A toothed belt turns round a wheel at the tip of a robot's beam. The wheel has its own ball bearings and needs a fixed axle to run on.

Positions count outward from the face of the steel block that holds the axle:
- The block is 12 mm thick, with a reamed through hole of 9.94 mm.
- A loose spacer, bore 10.2 mm, fills the stretch from 0 to 5.5 mm.
- The wheel's bearings have a common inner sleeve from 5.5 to 23.5 mm, 10 mm inside and 14 mm outside. The axle must slip through it and keep it from coming off, without touching the turning rim.
- A sheet cover lies at 35 mm.
- The belt pulls at 14.5 mm, always in the same direction, with up to 1,200 N.
- Dusty hall, no servicing of the axle.
- 300 a year.

The load bends the axle most at the block's face: 1,200 × 14.5 = 17,400 N mm. On a 9.98 mm diameter that gives 17,400 / 98 = 178 N/mm². C45 yields at about 340 N/mm² or more, so it needs no hardening. The axle itself doesn't turn, and the bearings take the wear.

One diameter of 9.98 mm serves both fits. It slips into the 10 mm sleeve with 0.02 mm of play and presses into the 9.94 mm hole with 0.04 mm of interference, over about 11 mm of the block. No thread or clip can work loose behind the cover. A 0.5 mm chamfer starts the press.

The shank is 12 + 5.5 + 18 = 35.5 mm long. A 13 mm head keeps the wheel on; it is smaller than the 14 mm sleeve and so stays off the turning rim. At 3 mm thick it ends 8.5 mm short of the cover. The axle is turned and parted off from bar, then faced at the head.

CAD program (CadQuery, mm):

```python
"""Idler axle, along Z from the end that is pressed in; the block's face lies at z = 12."""

import cadquery as cq

CROSS_WIDTH, CROSS_WALL = 60, 4
BELT_X = 40.5  # HTD 5M
PULLEY_WIDTH, PULLEY_FLANGE_T = 16, 1
IDLER_WIDTH = PULLEY_WIDTH + 2 * PULLEY_FLANGE_T
IDLER_GAP = BELT_X - IDLER_WIDTH / 2 - CROSS_WIDTH / 2
IDLER_HUB_BORE = 10  # the inner rings of its two bearings
IDLER_AXLE_HEAD, IDLER_AXLE_HEAD_H, IDLER_AXLE_PLAY = 13, 3, 0.02
IDLER_SPACER_LENGTH = IDLER_GAP + CROSS_WALL
TENSIONER_T = 12
LEAD_IN = 0.5


def turned(profile):
    """A solid of revolution about Z from a row of (radius, z)."""
    return cq.Workplane("XZ").polyline(profile).close().revolve(360, (0, 0, 0), (0, 1, 0))


def idler_axle_profile():
    c, top = LEAD_IN, TENSIONER_T + IDLER_SPACER_LENGTH + IDLER_WIDTH
    seat = (IDLER_HUB_BORE - IDLER_AXLE_PLAY) / 2
    head, end = IDLER_AXLE_HEAD / 2, top + IDLER_AXLE_HEAD_H
    return [(0, 0), (seat - c, 0), (seat, c), (seat, top), (head, top), (head, end - c), (head - c, end), (0, end)]


result = turned(idler_axle_profile())
```
